This shaft takes the drive for a robot's last axis through the forearm, inside a tube that turns at its own speed. Distances are from the shaft's rear end, in mm.

- 0 to 5: ball bearing, bore 10, in which the shaft slides.
- 8 to 20: keyed spur gear, bore 10, key 3 × 10; a 1 mm circlip holds it from behind.
- 20 to 29: bronze bush, bore 12.
- 29 to 39 and 582 to 592: needle bearings for a 12 mm shaft, without inner rings.
- 579 to 582: lip seal for 12 mm. The shaft enters it rear end first.
- 608 to 611: bronze thrust washer, bore 12.
- 611 to 620: mitre gear, bore 10, shrunk on.
- The tube's bore is 14.
- Torque is up to 7.4 N m both ways, and speed up to 2,700 rpm.
- 1,500 a year.

The needles run on the shaft itself, so it is bearing steel 100Cr6, induction-hardened to 60 HRC at those two places and ground. It starts as drawn bar, so that only the ends are turned.

Between the gears it is 12 mm, as the needles ask, which leaves 1 mm all round inside the tube. Over the 553 mm between the needles its critical speed is about 4,800 rpm, well above 2,700. Full torque twists it by 1.5°.

The rear 20 mm is necked to 10 mm. The key seat and the circlip groove then lie below the seal's track, and a thin fitting sleeve can cover them. From the neck a ground cone, 3.5 mm long at 16°, lets the seal's lip climb to 12 mm without a cut. The weakest place is the 8.2 mm left under the key seat: 7.4 N m gives about 70 MPa there.

The front 9 mm is ground to 10.03 mm, so the mitre gear holds by its shrink fit and needs no key.

CAD program (OpenSCAD, mm):

```openscad
// Drive shaft.

$fn = 96;

FOREARM_LENGTH = 860;
LEAD_IN = 0.5;
TIGHT = 0.03;  // on the seat of a mitre gear
CROSS_X = -135;  // the cross shafts
NEEDLE = 12;
CIRCLIP = [9.6, 1];  // DIN 471: groove, thickness
KEY = [3, 10, 1.8];  // DIN 6885 A: width, length, depth in the shaft

MITRE_BORE = 10;
MITRE_BACK = 21;  // from the apex
J6_WHEEL_X = 101;
SHAFT_REAR = 93;
SHAFT_NECK = 10;  // diameter of the rear neck, which a fitting sleeve covers
SHAFT_RAMP = 3.5;  // length of the ground cone of 16 degrees that the seal's lip climbs
WHEEL_WIDTH = 12;

CROSS_AT = FOREARM_LENGTH + CROSS_X;
SHAFT_SHOULDER = J6_WHEEL_X + WHEEL_WIDTH;

neck_d = SHAFT_NECK - 0.02;
body_d = NEEDLE - 0.02;
seat_d = MITRE_BORE + TIGHT;
neck_end = SHAFT_SHOULDER - SHAFT_REAR;
body_end = CROSS_AT - MITRE_BACK - SHAFT_REAR;
length = body_end + 9;

key_at = J6_WHEEL_X + WHEEL_WIDTH / 2 - SHAFT_REAR;
circlip_at = J6_WHEEL_X - 1.1 - SHAFT_REAR;  // where the groove starts

// The (radius, z) line of the steps, with every open corner broken.
module contour() {
    b = min(LEAD_IN, (body_d - seat_d) / 4);
    polygon([
        [0, 0],
        [neck_d / 2 - LEAD_IN, 0],
        [neck_d / 2, LEAD_IN],
        [neck_d / 2, neck_end],
        [body_d / 2, neck_end + SHAFT_RAMP],
        [body_d / 2, body_end - b],
        [body_d / 2 - b, body_end],
        [seat_d / 2, body_end],
        [seat_d / 2, length - LEAD_IN],
        [seat_d / 2 - LEAD_IN, length],
        [0, length]
    ]);
}

// A round-ended key, or its slot, that lies along z and rises from x = 0.
module key_body(width, key_length, height) {
    hull()
        for (side = [-1, 1])
            translate([0, 0, side * (key_length - width) / 2])
                rotate([0, 90, 0])
                    cylinder(d = width, h = height);
}

difference() {
    rotate_extrude()
        difference() {
            contour();
            translate([CIRCLIP[0] / 2, circlip_at])
                square([2, CIRCLIP[1] + 0.1]);
        }
    translate([SHAFT_NECK / 2 - KEY[2], 0, key_at])
        key_body(KEY[0], KEY[1], KEY[0]);
}
```
